A track is tightened by moving its idler axle backward between two frame plates. This part carries the axle and takes the push of the tightening screw. Datum: the axle's centre, x backward, mm.

- The axle is 20 across and passes through both plates in slots. Travel: 18 forward and 14 backward.
- The plates' facing sides are 39 apart. When the axle's end nuts are tightened, the plates must grip this part and lock the setting.
- An M10 screw pushes along x, midway between the plates and level with the axle. At the zero of that travel its tip is at x -64, and the fixed block that it runs through ends at x -125.
- The screw must not slip off sideways, and is not fixed to the part.
- Track pull on the axle: up to 2.4 kN, forward.
- Mud and water. 200 a year.

The nuts can lock the setting only if something solid fills the gap, so the carrier is a block 39 mm wide, the plates' own distance. It is milled from 6061-T6 flat bar, 34 mm high and 92 mm long, with 5 mm corners.

The axle's 20 mm hole sits near the rear, with 8 mm of block behind it. Ahead of it the block runs on to x -74. That leaves 51 mm of bare screw between it and the fixed block, and still 33 mm when the axle is fully forward.

In the front face is a flat-bottomed socket, 11 mm across and 10 mm deep. The screw's tip stands in it at x -64 and cannot slip off, yet the carrier draws away freely. The 2.4 kN presses on about 57 mm² of screw end, or 42 MPa, so the aluminium needs no steel insert.

CAD program (build123d, mm):

```python
"""Idler carrier."""

from build123d import *

AXLE_HOLE = 20
FRAME_GAP = 39
CARRIER_H, CARRIER_NOSE, CARRIER_TAIL, CARRIER_SOCKET = 34, 74, 18, 10
CLEAR = {3: 3.4, 4: 4.5, 6: 6.6, 8: 9, 10: 11}  # clearance holes


def holes(points, d):
    """Round holes in the sketch that is open."""
    with Locations(*points):
        Circle(d / 2, mode=Mode.SUBTRACT)


with BuildPart() as carrier:
    with BuildSketch():
        with Locations(((CARRIER_TAIL - CARRIER_NOSE) / 2, 0)):
            RectangleRounded(CARRIER_NOSE + CARRIER_TAIL, CARRIER_H, 5)
        holes([(0, 0)], AXLE_HOLE)
    extrude(amount=FRAME_GAP / 2, both=True)
    with BuildSketch(Plane.YZ.offset(-CARRIER_NOSE)):
        Circle(CLEAR[10] / 2)  # flat-bottomed socket for the screw's tip
    extrude(amount=CARRIER_SOCKET, mode=Mode.SUBTRACT)

result = carrier.part
```
